This end plate closes the far end of an air slide and passes air from a hollow guide shaft into the cylinder tube. Heights are from the bed, sideways positions from the tube's axis and depths from the inner face. The tube, 15 mm bore and 16.6 mm outside, lies 21 high and enters 5 mm. A 12 mm solid shaft with an M6 tapped end sits 3 deep at +26, 13 high. The hollow shaft sits at -26, 13 high; its 12 mm shoulder stops 3 deep, and an M8 x 1 stub reaches 14 further, its first 6 mm a plain 6.8 mm neck with an O-ring of 1 mm cord. An M8 x 1 stop bolt enters at +26, 29 high. Bed screws, M5 from above or M6 from below, stand at ±15, 6.5 deep. A switch rail may be added on either side with M3 screws. Proof pressure is 10.5 bar and stop proof load 4,000 N. The yearly need is 3,000.

The plate must hold three bars in line and carry air between two of them. I use extruded 6061-T6, sawn to 75 mm, then milled and anodised. The section brings the relieved inner edges and the groove between the feet. The feet are faced flat first, and every bore is cut from them.

The bed-screw holes are drilled 5.3 mm, which an M5 still passes, and opened to 5.5 mm only above the lowest 10 mm. At 5.5 mm right through, the M6 threads would be only 0.25 mm deep, less than half their full height; at 5.3 mm they are 0.35 mm deep, or 65%.

The stub sets the thickness. Its hole is drilled 20 deep, and the drill point reaches 21.3, so 22.5 mm leaves 1.2 mm behind it.

Air leaves the stub into a drilling across the plate, 17 deep and 16.5 high. That keeps it more than 5 mm behind the bed-screw holes. An M5 plug closes its mouth. A 4 mm hole joins it to the tube, and its far edge is 6.95 mm from the tube's axis, inside the 7.5 mm bore radius. The tube's O-ring groove is 19 mm across, which squeezes a 1.5 mm cord by 20%.

The part in FreeCAD (millimetres):

```python
"""Return plate."""

import math
import FreeCAD as App
import Part
from FreeCAD import Vector

TUBE_D = 16.6
TUBE_Z = 21  # above the mounting face
SHAFT_BORE = 12  # shaft seats, H7
SHAFT_Y = 26  # hollow shaft on the near side, solid shaft on the far side
SHAFT_Z = 13
STOP_Z = 29
LEAD_IN = 0.5
SMALL_CHAMFER = 0.3
EDGE_R = 0.4  # corners of the extruded sections
FACING_STOCK = 0.5  # on the extruded feet, which are milled flat before the bores are cut from them
DRILL_POINT = 140
PITCH = {2.5: 0.45, 3: 0.5, 4: 0.7, 5: 0.8, 6: 1, 8: 1}  # metric coarse, and M8 x 1
PLATE_W = 75
PLATE_H = 39
RETURN_PLATE_T = 22.5
RELIEF = 1  # the inner face stands back along its top and bottom edges
RELIEF_H = 5.5
RETURN_FOOT = (4, 16.5, 1)
MOUNT_X = 6.5  # from the inner face
MOUNT_Y = 15
MOUNT_D = 5.5  # M5 from above
MOUNT_HEAD_D = 9.5
MOUNT_HEAD_DEPTH = 5
MOUNT_THREAD = 6  # M6 from below
MOUNT_THREAD_DEPTH = 10
MOUNT_CORE_D = 5.3  # of that thread: an M5 still passes it
TUBE_SEAT_D = TUBE_D + 0.1
TUBE_SEAT_DEPTH = 5
CORD_ROOM = 0.8  # of its cord, for each O-ring: 20% squeeze
TUBE_CORD = 1.5
TUBE_GROOVE_D = TUBE_D + 2 * CORD_ROOM * TUBE_CORD
TUBE_GROOVE_AT = 1.5
TUBE_GROOVE_W = 2
SHAFT_SEAT_DEPTH = 3
SHAFT_SCREW_HOLE = 6.6
SHAFT_SCREW_HEAD_D = 11
SHAFT_SCREW_HEAD_DEPTH = 6.5
PORT_THREAD = 5  # M5 x 0.8, for the plug
RAIL_THREAD = 3  # for a switch rail on either side
RAIL_THREAD_DEPTH = 5
RAIL_DRILL_DEPTH = 6.5
CROSS_X = 17  # air passage across the return plate
CROSS_Z = 16.5
CROSS_DEPTH = 34.5
FEED_D = 4  # from that passage into the tube
FEED_Y = -3.5
FEED_Z = CROSS_Z + 1
FEED_DEPTH = CROSS_X + 1
PLUG_SEAT_D = 8.5
PLUG_SEAT_DEPTH = 3.5
PLUG_THREAD_DEPTH = 8.5  # from the side face
STUB_THREAD = 8  # M8 x 1
STUB_L = 14
NECK_D = 6.8
NECK_CORD = 1  # thin, to leave the shoulder its width
NECK_SEAT_D = NECK_D + 2 * CORD_ROOM * NECK_CORD
NECK_SEAT_DEPTH = 2.2
STUB_THREAD_DEPTH = SHAFT_SEAT_DEPTH + STUB_L + 1.5
STUB_DRILL_DEPTH = STUB_THREAD_DEPTH + 1.5
STOP_THREAD = 8  # M8 x 1, as on the shock absorbers that may take its place
SIDES = (-1, 1)


def point_length(d):
    return d / 2 / math.tan(math.radians(DRILL_POINT / 2))


def core(thread):
    """The tap drill."""
    return round(thread - PITCH[thread], 1)


def counterbore(at, into, d, depth, lead_in=0):
    tools = [Part.makeCylinder(d / 2, depth, at, into)]
    if lead_in:
        tools.append(Part.makeCone(d / 2 + lead_in, d / 2, lead_in, at, into))
    return tools


def drilled(at, into, d, depth):
    point = Part.makeCone(d / 2, 0, point_length(d), at + into * depth, into)
    return counterbore(at, into, d, depth) + [point]


def tapped(at, into, thread, depth, drill_depth):
    return drilled(at, into, core(thread), drill_depth) + counterbore(at, into, thread, depth)


def ring_groove(at, into, d, start, width):
    return counterbore(at + into * start, into, d, width)


def cut_all(shape, tools):
    for tool in tools:
        shape = shape.cut(tool)
    return shape


def plate_section(way, thickness, foot):
    """The extruded section of an end plate, with stock under its feet. Its inner face is x = 0, and it reaches toward way."""
    start, end, depth = foot
    low = -FACING_STOCK
    outline = [(RELIEF, low), (start + low, low), (start + depth, depth), (end - depth, depth), (end - low, low), (thickness, low), (thickness, PLATE_H),
               (RELIEF, PLATE_H), (RELIEF, PLATE_H - RELIEF_H + RELIEF), (0, PLATE_H - RELIEF_H), (0, RELIEF_H), (RELIEF, RELIEF_H - RELIEF)]
    points = [Vector(way * x, -PLATE_W / 2, z) for x, z in outline]
    section = Part.Face(Part.makePolygon(points + points[:1]))
    solid = section.extrude(Vector(0, PLATE_W, 0))
    corners = [e for e in solid.Edges if e.BoundBox.YLength > PLATE_W / 2]
    return solid.makeFillet(EDGE_R, corners)


def plate_cuts(way, thickness, foot):
    """What both end plates have: faced feet, the seats of tube and solid shaft, and the stop, mounting and rail holes."""
    inward, outward = Vector(-way, 0, 0), Vector(way, 0, 0)
    up, down = Vector(0, 0, 1), Vector(0, 0, -1)
    tools = [Part.makeBox(2 * thickness, PLATE_W, FACING_STOCK, Vector(-thickness, -PLATE_W / 2, -FACING_STOCK))]

    tube = Vector(0, 0, TUBE_Z)
    tools += counterbore(tube, outward, TUBE_SEAT_D, TUBE_SEAT_DEPTH, SMALL_CHAMFER)
    tools += ring_groove(tube, outward, TUBE_GROOVE_D, TUBE_GROOVE_AT, TUBE_GROOVE_W)

    shaft = Vector(0, SHAFT_Y, SHAFT_Z)
    tools += counterbore(shaft, outward, SHAFT_BORE, SHAFT_SEAT_DEPTH, LEAD_IN)
    tools += counterbore(shaft, outward, SHAFT_SCREW_HOLE, thickness)
    tools += counterbore(shaft + outward * thickness, inward, SHAFT_SCREW_HEAD_D, SHAFT_SCREW_HEAD_DEPTH, SMALL_CHAMFER)

    tools += counterbore(Vector(0, SHAFT_Y, STOP_Z), outward, STOP_THREAD, thickness)

    for side in SIDES:
        top = Vector(way * MOUNT_X, side * MOUNT_Y, PLATE_H)
        tools += counterbore(top, down, MOUNT_HEAD_D, MOUNT_HEAD_DEPTH)
        tools += counterbore(top, down, MOUNT_D, PLATE_H - MOUNT_THREAD_DEPTH)
        tools += counterbore(top, down, MOUNT_CORE_D, PLATE_H)
        bottom = Vector(way * MOUNT_X, side * MOUNT_Y, 0)
        tools += counterbore(bottom, up, MOUNT_THREAD, MOUNT_THREAD_DEPTH, lead_in=foot[2])
        rail = Vector(way * MOUNT_X, side * PLATE_W / 2, TUBE_Z)
        tools += tapped(rail, Vector(0, -side, 0), RAIL_THREAD, RAIL_THREAD_DEPTH, RAIL_DRILL_DEPTH)
    return tools


plate = plate_section(1, RETURN_PLATE_T, RETURN_FOOT)
plate = cut_all(plate, plate_cuts(1, RETURN_PLATE_T, RETURN_FOOT))

# The hollow shaft screws in against its shoulder, with an O-ring in its neck
along_x = Vector(1, 0, 0)
stub = Vector(0, -SHAFT_Y, SHAFT_Z)
plate = cut_all(plate, counterbore(stub, along_x, SHAFT_BORE, SHAFT_SEAT_DEPTH, LEAD_IN))
plate = cut_all(plate, tapped(stub, along_x, STUB_THREAD, STUB_THREAD_DEPTH, STUB_DRILL_DEPTH))
shoulder = stub + along_x * SHAFT_SEAT_DEPTH
plate = cut_all(plate, counterbore(shoulder, along_x, NECK_SEAT_D, NECK_SEAT_DEPTH, SMALL_CHAMFER))

# Its air crosses to the tube; a plug shuts the mouth of the drilling
along_y = Vector(0, 1, 0)
mouth = Vector(CROSS_X, -PLATE_W / 2, CROSS_Z)
plate = cut_all(plate, counterbore(mouth, along_y, PLUG_SEAT_D, PLUG_SEAT_DEPTH, SMALL_CHAMFER))
plate = cut_all(plate, tapped(mouth, along_y, PORT_THREAD, PLUG_THREAD_DEPTH, CROSS_DEPTH))
plate = cut_all(plate, drilled(Vector(0, FEED_Y, FEED_Z), along_x, FEED_D, FEED_DEPTH))

result = plate.removeSplitter()
Part.show(result)
```
